- Housing on a drone's starboard wing that carries a tilting rotor and its servo.
- Datum: the housing's middle plane, y aft from the wing's leading edge, z up from the belly.
- Tilt axis: across the housing at y −48.3, z 52.3.
- Servo: 23.5 × 16.8 × 8 mm, y −52.8 to −29.3, output outboard, a plain ear at each end, 2.9 mm long, 3.4 to 4.4 mm outboard of the middle plane, z 49.1 to 55.5; inserted from below.
- The rotor's fork straddles the housing. Its inboard arm sweeps 10.1 to 12.9 mm from the middle plane and needs a 5 × 2.3 mm ball bearing beyond it.
- Wing seat: top at z 49.5, y 5 to 29.5, 24.6 mm wide, with screws at ±7.8 mm, y 9.5 and 24.
- A separate floor closes the housing at z 48.3, with screws at ±6.5 mm, y −27.1.
- Speed controller inside: 12 × 20 × 4.5 mm at y −9.
- Loads: 5 N thrust, half of it at the bearing; 0.38 N·m servo stall.
- 3,000 a year; outdoors, dry.

Thrust hangs far ahead of the wing seat, so the shell must be stiff with thin walls. Injection-moulded PA6-GF30 allows 1 mm sides in a body only 19.2 mm wide, just over the servo's 16.8 mm.

The shell is open below. The servo goes up into it until ribs stop the case; its ears slide into slots between further ribs, and the floor clamps it from beneath. No screw through the ears is needed. The rib across the shell at y −27.1 ends at z 55.8, 0.3 mm above the rear ear; at z 55.4, where the other two tie ribs end, it would meet the ear 0.1 mm before the case is seated.

On the inboard side an outrigger leaves the wall at about y −11, passes round the fork's arm and ends in a round eye with the bearing's seat, 5.03 mm across and 2.3 mm deep against a shoulder. It is hollow from below, with walls near 1 mm. Its 2.5 N at 23 mm from the gap's end gives about 2 MPa. Ribs inside tie its root to the far wall. Only the bearing seat needs a slide.

At the rear the shell widens to a saddle over the wing and stands on its walls and four bosses, which take tapping screws. Two places are cored from below to walls of about 1.2 mm: the saddle's nose on each side of the body, and the outrigger below and behind the bearing's seat. Left solid, they would be about 4 mm thick beside 1 mm walls, and would sink or hold voids.

The model, in CadQuery:

```python
"""Nacelle right."""

import math
import cadquery as cq

FIT = 0.1  # room round a piece that is glued in
PLAY = 0.3  # of a piece that slides in a moulded one
LEAD_IN = 0.3  # chamfer at the mouth of a seat
DRAFT = 2  # of the notch for the servo's output, degrees
TAPER, DEEP_TAPER = 1, 0.6  # draft of the injection mouldings, and of their deep ribs and bores, degrees
SHELL, RIB = 1.2, 1.1  # wall of the covers and shells, and a rib at its root
EDGE = 3  # the thinnest foam that fills; from there a trailing edge runs out over the same length
WING_ROWS = [
    (20, -11, 51.5, 143.3, 46, 14.5, 3.6), (32, -11, 51.5, 142.1, 46, 14.4, 3.6), (40, -7.7, 51.5, 141.3, 46.1, 13.8, 3.3),
    (50, -2.5, 51.5, 140.3, 46.2, 12.9, EDGE), (66, 0, 51.5, 138.7, 46.2, 12.2, EDGE), (100, 0, 51.5, 135.4, 46.2, 11.9, EDGE),
    (380, 0, 51.5, 107.9, 46.2, 9.2, EDGE), (404, 0, 51.5, 105.5, 46.2, 9, EDGE), (412, 3.6, 52, 104.9, 46.3, 8, EDGE),
    (420, 19.5, 54.7, 104.2, 47.3, 5.6, EDGE), (428, 45.5, 59, 103.6, 51, 2.6, EDGE), (434, 73, 63.2, 103, 58.5, 1.5, EDGE), (437.5, 91, 66.1, 102.8, 65, 1.2, EDGE),
    (439.2, 100.2, 68.2, 102.2, 68.2, 0.2, 0.6)]  # the tip thins to a point
CAMBER, CAMBER_AT = 0.022, 0.3
NACELLE_X, NACELLE_WIDTH, NACELLE_Y, NACELLE_Z, NACELLE_RADIUS = 157, 19.2, (-57, 26.5), (46.4, 59.6), 2.4
SADDLE_WIDTH, SADDLE_Y = 24.6, (5, 29.5)  # the seat in the wing begins at the first y
FLOOR_TOP, NACELLE_WALL = 48.3, 1
BOSS_D = 4.6  # the shell stands in the seat on its walls and four bosses
NACELLE_SCREW_X = 7.8
NACELLE_SCREW_Y = (9.5, 24)
NACELLE_SCREW_Z = 46.2
TAPPING_PILOT = 1.7
LEAD_ROOF_Z = 55.4
EAR_ROOF_Z = 55.8  # clears the servo's rear ear, which reaches z 55.5
TILT_Y = -48.3
TILT_Z = 52.3
TILT_SERVO_X, TILT_SERVO_Y, TILT_SERVO_THICK = (-8.4, 8.4), (-4.5, 19), 8  # the stock 23.5 x 16.8 x 8 wing servo, about the tilt axis
TILT_EAR = 2.9
TILT_EAR_X = (3.4, 4.4)
FLOOR_SCREW_X, FLOOR_SCREW_Y = 6.5, -27.1  # they draw the floor up against the servo
SPLINE_END = 11.2
OUTRIGGER_X, OUTRIGGER_Y, OUTRIGGER_Z, OUTRIGGER_RADIUS = (-18.1, -13.1), (-11, -20, -25), (46.4, 55.3), 4.2  # y of its root, its corner and the gap's end
BEARING_D = 5
BEARING_WIDTH = 2.3
BEARING_PLAY = 0.03
TILT_HORN_HUB = 2.5
SEAT_TOP = FLOOR_TOP + SHELL


def about(middle, size):
    return middle - size / 2, middle + size / 2


def under_curve(line, corners, width):
    """A smooth curve through points (y, z), closed by straight lines through the corners, and extruded along x."""
    profile = cq.Workplane("YZ", origin=(-width / 2, 0, 0)).moveTo(*line[0]).spline(line[1:], includeCurrent=True)
    for corner in corners:
        profile = profile.lineTo(*corner)
    return profile.close().extrude(width)


def groove(xs, y, z, d, mouth):
    """A drafted groove with a round floor, for a rod along x that is laid in from its mouth."""
    r, grow = d / 2, abs(z - mouth) * math.tan(math.radians(DRAFT))
    return (
        cq.Workplane("YZ", origin=(xs[0], 0, 0))
        .moveTo(y + r, z)
        .threePointArc((y, z + math.copysign(r, z - mouth)), (y - r, z))
        .lineTo(y - r - grow, mouth)
        .lineTo(y + r + grow, mouth)
        .close()
        .extrude(xs[1] - xs[0])
    )


def wedge(us, vs, ends, angle=TAPER, radius=0):
    """A drafted box from one height to another, toward which it narrows; the radius rounds its upright edges at the start."""
    way = math.copysign(1, ends[1] - ends[0])
    base = cq.Plane(origin=(sum(us) / 2, sum(vs) / 2, ends[0]), xDir=(1, 0, 0), normal=(0, 0, way))
    width, length, height = abs(us[1] - us[0]), abs(vs[1] - vs[0]), abs(ends[1] - ends[0])
    if radius:
        plan = cq.Sketch().rect(width, length).vertices().fillet(radius)
        return cq.Workplane(base).placeSketch(plan).extrude(height, taper=angle)
    return cq.Workplane(base).rect(width, length).extrude(height, taper=angle)


def pin(start, length, d, angle=TAPER):
    """A drafted boss that hangs from its start, where it is d across, and is narrower at its end."""
    return cq.Solid.makeCone(d / 2, d / 2 - length * math.tan(math.radians(angle)), length, cq.Vector(*start), cq.Vector(0, 0, -1))


def between(rows, at):
    """The row at any station, on curves that pass through the given rows and never overshoot them."""
    steps = [b[0] - a[0] for a, b in zip(rows, rows[1:])]
    rates = [[(v - u) / h for u, v in zip(a[1:], b[1:])] for a, b, h in zip(rows, rows[1:], steps)]
    inner = [[3 * (g + h) / ((2 * h + g) / p + (h + 2 * g) / q) if p * q > 0 else 0 for p, q in zip(a, b)] for a, b, g, h in zip(rates, rates[1:], steps, steps[1:])]
    slopes = [rates[0], *inner, rates[-1]]
    k = min(max(sum(r[0] <= at for r in rows) - 1, 0), len(steps) - 1)
    t, h = (at - rows[k][0]) / steps[k], steps[k]
    return [(1 + 2 * t) * (1 - t) ** 2 * a + t * (1 - t) ** 2 * h * p + t * t * (3 - 2 * t) * b + t * t * (t - 1) * h * q for a, b, p, q in zip(rows[k][1:], rows[k + 1][1:], slopes[k], slopes[k + 1])]


def edge_run(y0, y1, edge):
    return min(edge, (y1 - y0) / 6)


def foil_height(y, side, y0, z0, y1, z1, thick, edge, camber):
    """Height of an aerofoil's upper (1) or lower (-1) face: a NACA four-digit thickness on a cambered line."""
    u = min(max((y - y0) / (y1 - edge_run(y0, y1, edge) - y0), 0), 1)
    half = 5 * thick * (0.2969 * math.sqrt(u) - 0.126 * u - 0.3516 * u ** 2 + 0.2843 * u ** 3 - 0.1036 * u ** 4) + edge / 2 * math.sqrt(u)
    arch = 1 - ((u - CAMBER_AT) / (CAMBER_AT if u < CAMBER_AT else 1 - CAMBER_AT)) ** 2
    return z0 + (z1 - z0) * u + camber * (y1 - y0) * arch + side * half


def wing_height(x, y, side=1):
    return foil_height(y, side, *between(WING_ROWS, x), CAMBER)


def wing_line(x, ys, side, lift=0.0):
    """Points (y, z) on the wing's upper or lower face, closer together at the first y."""
    return [(y, wing_height(x, y, side) + lift) for y in (ys[0] + (ys[1] - ys[0]) * (k / 8) ** 2 for k in range(9))]


def floor_screws():
    return [(side * FLOOR_SCREW_X, FLOOR_SCREW_Y) for side in (-1, 1)]


def nacelle_screws():
    return [(side * NACELLE_SCREW_X, y) for side in (-1, 1) for y in NACELLE_SCREW_Y]


def nacelle_bar(wall, roof, rear):
    """The shell's outside, or with a wall and a roof its room: drafted from the floor up, and rounded along the top."""
    top, front = NACELLE_Z[1] - roof, NACELLE_Y[0] + wall
    bar = wedge(about(0, NACELLE_WIDTH - 2 * wall), (front, rear), (FLOOR_TOP, top))
    bar = bar.faces(">Z").edges("|Y").fillet(NACELLE_RADIUS - wall)
    if not wall:
        bar = bar.faces("<Y").edges("not <Z").fillet(1)
    return bar


def under_saddle():
    """The room that the wing and the nacelle's seat take."""
    line = wing_line(NACELLE_X, (SADDLE_Y[0] - 3 * FIT, SADDLE_Y[1] + 1), 1, -SHELL)
    return under_curve(line, [(line[-1][0], 40), (line[0][0] - 2 * FIT, 40)], SADDLE_WIDTH + 2)


def outrigger():
    """It carries the fork's idle arm: upright beside the floor, and drafted from there up."""
    (outer, inner), (root, corner, gap), shell = OUTRIGGER_X, OUTRIGGER_Y, -NACELLE_WIDTH / 2
    side, end = outer + 0.5, shell + 0.6
    foot = (
        cq.Workplane("XY", origin=(0, 0, OUTRIGGER_Z[0]))
        .polyline([(end, root + 0.6), (side, corner), (side, TILT_Y), (inner, TILT_Y), (inner, gap), (end, gap)])
        .close()
        .extrude(FLOOR_TOP - OUTRIGGER_Z[0])
        .edges("|Z")
        .edges(cq.selectors.NearestToPointSelector((inner, gap, (OUTRIGGER_Z[0] + FLOOR_TOP) / 2)))
        .fillet(2.5)
    )
    floor_room = (
        cq.Workplane("XY")
        .box(PLAY - shell, NACELLE_Y[1] - NACELLE_Y[0], FLOOR_TOP - 40, centered=False)
        .translate((shell - PLAY, NACELLE_Y[0], 40))
    )
    # the gap between the arm and the body widens toward the top
    top = OUTRIGGER_Z[1] + 1
    grow = (top - FLOOR_TOP) * math.tan(math.radians(TAPER))
    gap_room = wedge((inner - grow, 0), (NACELLE_Y[0], gap + grow), (top, FLOOR_TOP), radius=2.5 + grow)
    arm = (
        cq.Workplane("XY", origin=(0, 0, FLOOR_TOP))
        .polyline([(end, root + 0.6), (side, corner), (side, TILT_Y), (end, TILT_Y)])
        .close()
        .extrude(OUTRIGGER_Z[1] - FLOOR_TOP, taper=TAPER)
        .cut(gap_room)
    )
    hub = cq.Workplane("YZ", origin=(outer, TILT_Y, TILT_Z)).circle(OUTRIGGER_RADIUS).extrude(inner - outer)
    return foot.cut(floor_room).union(arm).union(hub)


def outrigger_core():
    """The outrigger's hollow."""
    (outer, inner), (root, corner, gap), wall = OUTRIGGER_X, OUTRIGGER_Y, NACELLE_WALL
    side, end = outer + 0.5 + wall, -NACELLE_WIDTH / 2 - 0.2
    zs = (OUTRIGGER_Z[0], OUTRIGGER_Z[1] - SHELL)
    return (
        cq.Workplane("XY", origin=(0, 0, zs[0]))
        .polyline([(end, root - 2 * wall), (side, corner - wall / 2), (side, gap + wall), (end, gap + wall)])
        .close()
        .extrude(zs[1] - zs[0], taper=TAPER)
        .union(wedge((side, inner - wall), (TILT_Y + SHELL, corner - wall / 2), zs))
        .cut(groove(OUTRIGGER_X, TILT_Y, TILT_Z, BEARING_D + 2 * SHELL, 60))  # a wall stays round the bearing
    )


def nose_cores():
    """They hollow the saddle's nose at each side of the body, and run into the seat's room."""
    line = wing_line(NACELLE_X, (SHELL, SADDLE_Y[0]), 1, -SHELL - FIT)
    hollow = under_curve(line, [(SADDLE_Y[0], 40), (SHELL - 2 * FIT, 40)], SADDLE_WIDTH + 4)
    return [hollow.intersect(wedge((side * NACELLE_WIDTH / 2, side * (SADDLE_WIDTH / 2 + 1)), (0, SADDLE_Y[0] + 1), NACELLE_Z)) for side in (-1, 1)]


def nacelle_cores():
    """Moulded from below: the notch for the servo's output, the hollows of the outrigger and the saddle's nose, and the screws' pilots."""
    pilots = (
        cq.Workplane("XY", origin=(0, 0, FLOOR_TOP))
        .pushPoints(nacelle_screws() + floor_screws())
        .circle(TAPPING_PILOT / 2)
        .extrude(NACELLE_SCREW_Z + 10.1 - FLOOR_TOP)
    )
    return [groove((TILT_SERVO_X[1] - 1, SPLINE_END + 1), TILT_Y, TILT_Z, 2 * TILT_HORN_HUB + 0.6, 40),
            outrigger_core(), *nose_cores(), pilots]


def bearing_seat():
    """Moulded from the side."""
    (outer, inner), r = OUTRIGGER_X, (BEARING_D + BEARING_PLAY) / 2
    depth, shoulder = inner - outer, BEARING_D / 2 - 0.5
    return (
        cq.Workplane("XY", origin=(outer, TILT_Y, TILT_Z))
        .polyline([(0, 0), (0, r + LEAD_IN), (LEAD_IN, r), (BEARING_WIDTH, r), (BEARING_WIDTH, shoulder), (depth, shoulder), (depth, 0)])
        .close()
        .revolve(360, (0, 0, 0), (1, 0, 0))
    )


def nacelle_room():
    half, roof = NACELLE_WIDTH / 2, NACELLE_Z[1] - SHELL / 2
    servo_front, servo_rear = TILT_Y + TILT_SERVO_Y[0] - FIT, TILT_Y + TILT_SERVO_Y[1] + FIT
    room = nacelle_bar(NACELLE_WALL, SHELL, NACELLE_SCREW_Y[1]).union(under_saddle())
    for y in (TILT_Y, servo_rear - 4):  # ribs that bear on the servo
        room = room.cut(wedge((-half, half), about(y, RIB), (roof, TILT_Z + TILT_SERVO_THICK / 2)))
    for y, end in ((FLOOR_SCREW_Y, EAR_ROOF_Z), (OUTRIGGER_Y[1], LEAD_ROOF_Z), (OUTRIGGER_Y[0], LEAD_ROOF_Z)):  # ribs that tie the outrigger's root to the far wall
        room = room.cut(wedge((-half, half), about(y, RIB), (roof, end)))
    inside_ear, outside_ear = about(TILT_EAR_X[0] - FIT - RIB / 2, RIB), about(TILT_EAR_X[1] + FIT + RIB / 2, RIB)
    for xs, ys in ((inside_ear, (NACELLE_Y[0], servo_front)), (outside_ear, (NACELLE_Y[0], servo_front)), (inside_ear, (servo_rear, servo_rear + TILT_EAR + 0.6))):  # slots for its ears
        room = room.cut(wedge(xs, ys, (roof, SEAT_TOP), angle=DEEP_TAPER))
    for side in (-1, 1):  # bosses for the floor's screws, which also stop the servo; the walls run on to the seat
        room = room.cut(wedge((side * outside_ear[0], side * half), about(FLOOR_SCREW_Y, 2 * (FLOOR_SCREW_Y - servo_rear)), (roof, FLOOR_TOP), angle=DEEP_TAPER))
        room = room.cut(wedge(about(side * (half - NACELLE_WALL / 2 - FIT), SHELL + FIT), (0, NACELLE_SCREW_Y[1]), (roof, SEAT_TOP), angle=DEEP_TAPER))
    for x, y in nacelle_screws():
        room = room.cut(cq.Workplane(obj=pin((x, y, roof), roof - SEAT_TOP, BOSS_D)))
    return room


def make_nacelle_left():
    nose = wing_line(NACELLE_X, (0, SADDLE_Y[1]), 1, 0.2)
    saddle = under_curve(nose, [(SADDLE_Y[1], FLOOR_TOP), (-FIT, FLOOR_TOP)], SADDLE_WIDTH).intersect(
        wedge(about(0, SADDLE_WIDTH), (-1, SADDLE_Y[1] + 1), (FLOOR_TOP, 62)))  # saddle on the wing
    shell = outrigger().union(nacelle_bar(0, 0, NACELLE_Y[1])).union(saddle)
    for tool in (nacelle_room(), bearing_seat(), *nacelle_cores()):
        shell = shell.cut(tool)
    return shell


result = make_nacelle_left().mirror("YZ")
```
